On a robot's shoulder, a loop of motor cables sweeps past the upright front edge of a cast wall each time the arm moves. A guard must keep the cables off that edge.
- The wall is about 44 mm thick. Its outer face has a flat milled pad, about 4 mm deep and 186 mm high, which ends at the edge and reaches 75 mm back from it.
- Two M8 threads in the pad lie 37 mm behind the edge, one above the other, 110 mm apart.
- The cables come from a clamp about 160 mm inward of the wall's inner face and 38 mm behind the edge. They cross in front of the edge and loop up past the outer face.
- The cables must stay at least 50 mm in front of the edge, over its whole thickness and over 150 mm of height.
- They rub and push with up to 100 N.
- Nothing sharp may touch the cables' sleeves.
- The hall is damp. Yearly need: 1,500.

One bent sheet does the job: 5 mm S235, laser-cut with its holes, milled round along the edges of its outer face, bent once, tumbled and painted.

The foot lies on the pad and runs 130 mm forward. The arm then turns in across the front of the edge, with its outer face 65 mm ahead of it. The arm is 66 mm deep over the bend, so it covers the 44 mm wall and runs on about 20 mm past its inner face. The guard is 170 mm high, within the pad.

The cables slide over the outside of the bend, which has a radius of 11 mm, and tumbling takes the burr off the cut edges. That alone is not enough at the arm's free end: cables drawn tight from their clamp turn by about 36° over it. Tumbling leaves a square edge a radius of only a few tenths of a millimetre, which would chafe the sleeves. The cables also loop up past the top edge of bend and foot. So the cut edges round the whole outer face, on arm, bend and foot, have a radius of 2 mm, which is milled while the blank is flat, and the two corners of the arm's free end have one of 10 mm. These corners begin about 10 mm past the wall's inner face, so the arm keeps its full height over the wall. A push of 100 N at the arm's end bends the sheet at only about 9 MPa, so the thickness is there for stiffness and knocks.

The part in build123d (millimetres):

```python
"""Cable guard.

The wall's pad bears on the foot's face at z = 5, on the arm's side; the wall's front edge lies at y = 65, and x runs down the wall.
"""

import math
from typing import NamedTuple
from build123d import *

FLIP = Rot(180, 0, 0)
WAYS = {"+X": (1, 0, 0), "-X": (-1, 0, 0), "+Y": (0, 1, 0), "-Y": (0, -1, 0), "+Z": (0, 0, 1), "-Z": (0, 0, -1)}
PITCH = {3: 0.5, 4: 0.7, 5: 0.8, 6: 1, 8: 1.25, 10: 1.5, 12: 1.75, 16: 2, 20: 2.5}  # ISO 261 coarse
CLEAR = {3: 3.4, 4: 4.5, 5: 5.5, 6: 6.6, 8: 9, 10: 11, 12: 13.5, 16: 17.5, 20: 22}  # ISO 273 medium
HEAD = {3: 5.5, 4: 7, 5: 8.5, 6: 10, 8: 13, 10: 16, 12: 18, 16: 24, 20: 30}  # ISO 4762
REAM_STOCK, REAM_SHORT = 0.25, 0.5  # on the diameter; a reamer stops so far before the drill's cone
LEAD_IN = 1  # chamfer at the mouth of a seat


def sin(degrees):
    return math.sin(math.radians(degrees))


def cos(degrees):
    return math.cos(math.radians(degrees))


def polar(radius, degrees):
    return radius * cos(degrees), radius * sin(degrees)


def facing(way, x=0, y=0, z=0):
    """A place whose z axis points that way."""
    return Plane((x, y, z), (0, 1, 0) if "X" in way else (1, 0, 0), WAYS[way]).location


def lift(place, height):
    return place * Pos(0, 0, height)


def grid(place, xs, ys):
    return [place * Pos(x, y) for x in xs for y in ys]


def both(size):
    return -size, size


class Cut(NamedTuple):
    """A machined feature. Each place lies at its mouth, with z pointing out of the metal."""

    name: str
    kind: str  # bore, seat, pad, keyway, spigot, drill, sink, ream or tap
    places: list
    d: float
    depth: float
    core: float = 0  # the diameter that is open before the cut, the diameter of a spigot, or the corner radius of a pad
    length: float = 0  # of a pad or keyway, along x
    blind: bool = False  # the drill leaves its point in the metal
    edge: float = 0  # chamfer round a mouth that stays open to the hand


class Bolts(NamedTuple):
    """Socket cap screws of class 12.9, set with locking compound. Each seat lies under a head; the thread begins at the depth of the grip."""

    size: int
    length: int
    grip: float
    seats: list

    def at(self, *places):
        return self._replace(seats=[place * seat for place in places for seat in self.seats])

    def turned_round(self):
        return self._replace(seats=[lift(seat, -self.grip) * FLIP for seat in self.seats])

    def clear(self, beyond=1):
        return Cut(f"holes for M{self.size}", "drill", self.seats, CLEAR[self.size], self.grip + beyond)

    def sunk(self, depth):
        return Cut(f"counterbores for M{self.size}", "sink", [lift(seat, depth) for seat in self.seats], HEAD[self.size] + (1 if self.size == 16 else 2), depth)

    def tapped(self, depth=0):
        return Cut(f"threads M{self.size}", "tap", [lift(seat, -self.grip) for seat in self.seats], self.size, depth or math.ceil(self.length - self.grip + 1.5 * PITCH[self.size]))


BRACKET_THICK, BRACKET_BEND = 5, 6


class Bracket(NamedTuple):
    """A sheet angle. The outer face of its foot lies on z = 0 and runs along y; the arm rises from the foot's far end."""

    width: int
    foot: int
    reach: int
    bolts: Bolts
    clamp_at: int = 0

    @property
    def clamp(self):
        return facing("-Y", 0, self.foot - BRACKET_THICK, self.clamp_at) * Rot(0, 0, 90)


CABLE_GUARD = Bracket(170, 130, 66, Bolts(8, 20, BRACKET_THICK, grid(facing("-Z", y=28), both(55), [0])))
GUARD_ROUND, GUARD_CORNER = 2, 10  # radius of the cut edges round the outer face, on which the cables rub, and of the corners of the arm's free end


def outline(corners, plane=Plane.XY):
    """A sketch through corners (u, v) or (u, v, radius of the corner)."""
    points = [Vector(*corner[:2]) for corner in corners]
    ends, edges = [], []
    for k, corner in enumerate(corners):
        here = points[k]
        if len(corner) < 3:
            ends.append((here, here))
            continue
        back, on = (points[k - 1] - here).normalized(), (points[(k + 1) % len(points)] - here).normalized()
        half = back.get_angle(on) / 2
        ends.append(tuple(here + way * (corner[2] * cos(half) / sin(half)) for way in (back, on)))
        edges.append(Edge.make_three_point_arc(ends[-1][0], here + (back + on).normalized() * (corner[2] / sin(half) - corner[2]), ends[-1][1]))
    edges += [Edge.make_line(ends[k - 1][1], ends[k][0]) for k in range(len(ends))]
    face = Face(Wire(edges))
    return plane.location * (face if face.normal_at().Z > 0 else -face)


def round_body(profile, place=Pos()):
    """A profile (radius, z) revolved about the z axis of a place."""
    return place * Solid.revolve(outline(profile, Plane.XZ), 360, Axis.Z)


def rectangle(width, height, radius, x=0, y=0):
    return [(x + u * width / 2, y + v * height / 2, radius) for u, v in ((-1, -1), (1, -1), (1, 1), (-1, 1))]


def two_circles(first, second, grow=0):
    """The sketch round two circles (x, radius) on the x axis, the first to the right."""
    (x1, r1), (x2, r2) = ((x, radius + grow) for x, radius in (first, second))
    angle = 90 + math.degrees(math.asin((r1 - r2) / (x1 - x2)))
    (a, b), (c, d) = ([Vector(x, 0) + Vector(polar(radius, side * angle)) for side in both(1)] for x, radius in ((x1, r1), (x2, r2)))
    return Face(Wire([Edge.make_three_point_arc(a, (x1 + r1, 0), b), Edge.make_line(b, d), Edge.make_three_point_arc(d, (x2 - r2, 0), c), Edge.make_line(c, a)]))


def ring(outer, inner, start, end):
    return round_body([(inner / 2, start), (outer / 2, start), (outer / 2, end), (inner / 2, end)])


def cutter(cut):
    """The room that one feature of a cut takes."""
    r = cut.d / 2
    if cut.kind == "pad":
        return Solid.extrude(outline(rectangle(cut.length, cut.d, cut.core)), (0, 0, -cut.depth))
    if cut.kind == "keyway":
        return Solid.extrude(two_circles((cut.length / 2 - r, r), (r - cut.length / 2, r)), (0, 0, -cut.depth))
    if cut.kind == "spigot":
        return round_body([(cut.core / 2 - LEAD_IN, 0), (cut.core / 2, -LEAD_IN), (cut.core / 2, -cut.depth), (r, -cut.depth), (r, 0)])
    if cut.kind == "seat":
        return round_body([(0, 0), (0, -cut.depth), (r, -cut.depth), (r, -LEAD_IN), (r + LEAD_IN, 0)])
    if cut.kind == "tap":
        core, drilled = r - PITCH[cut.d] / 2, cut.depth + 2 * PITCH[cut.d]
        return round_body([(0, 0), (0, -drilled - 0.6 * core), (core, -drilled), (core, -cut.depth), (r, -cut.depth), (r, 0)])
    if cut.kind == "ream":
        core = (round(cut.d) - REAM_STOCK) / 2
        return round_body([(0, 0), (0, -cut.depth - REAM_SHORT - 0.6 * core), (core, -cut.depth - REAM_SHORT), (core, -cut.depth), (r, -cut.depth), (r, 0)])
    if cut.blind:
        return round_body([(0, 0), (0, -cut.depth - 0.6 * r), (r, -cut.depth), (r, 0)])
    return ring(cut.d, 0, -cut.depth, 0)


def machine(*cuts):
    """Takes the cuts out of the part that is being built."""
    for cut in cuts:
        tool = cutter(cut)
        add([place * tool for place in cut.places], mode=Mode.SUBTRACT)
        if cut.edge:
            add([round_body([(0, 0), (0, -cut.edge), (cut.d / 2, -cut.edge), (cut.d / 2 + cut.edge, 0)], place) for place in cut.places], mode=Mode.SUBTRACT)


def angle_bracket(bracket, *cuts):
    inner = bracket.foot - BRACKET_THICK
    corners = [(0, 0), (bracket.foot, 0, BRACKET_BEND + BRACKET_THICK), (bracket.foot, bracket.reach), (inner, bracket.reach), (inner, BRACKET_THICK, BRACKET_BEND), (0, BRACKET_THICK)]
    with BuildPart() as angle:
        extrude(outline(corners, Plane.YZ), bracket.width / 2, both=True)
        machine(bracket.bolts.clear(), *cuts)
    return angle.part


def make_cable_guard():
    """The edges are milled round on the flat blank, before it is bent."""
    with BuildPart() as guard:
        add(angle_bracket(CABLE_GUARD))
        fillet(guard.edges().filter_by(Axis.Y).group_by(Axis.Z)[-1], GUARD_CORNER)
        foot, arm = guard.faces().sort_by(Axis.Z)[0], guard.faces().sort_by(Axis.Y)[-1]
        rim = [  # without the holes, and without the lines where the bend begins and ends
            *foot.edges().filter_by(GeomType.LINE).sort_by(Axis.Y)[:-1],
            *guard.edges().filter_by(GeomType.CIRCLE).group_by(SortBy.RADIUS)[-1],
            *arm.edges().sort_by(Axis.Z)[1:],
        ]
        fillet(rim, GUARD_ROUND)
    return guard.part


result = make_cable_guard()
```
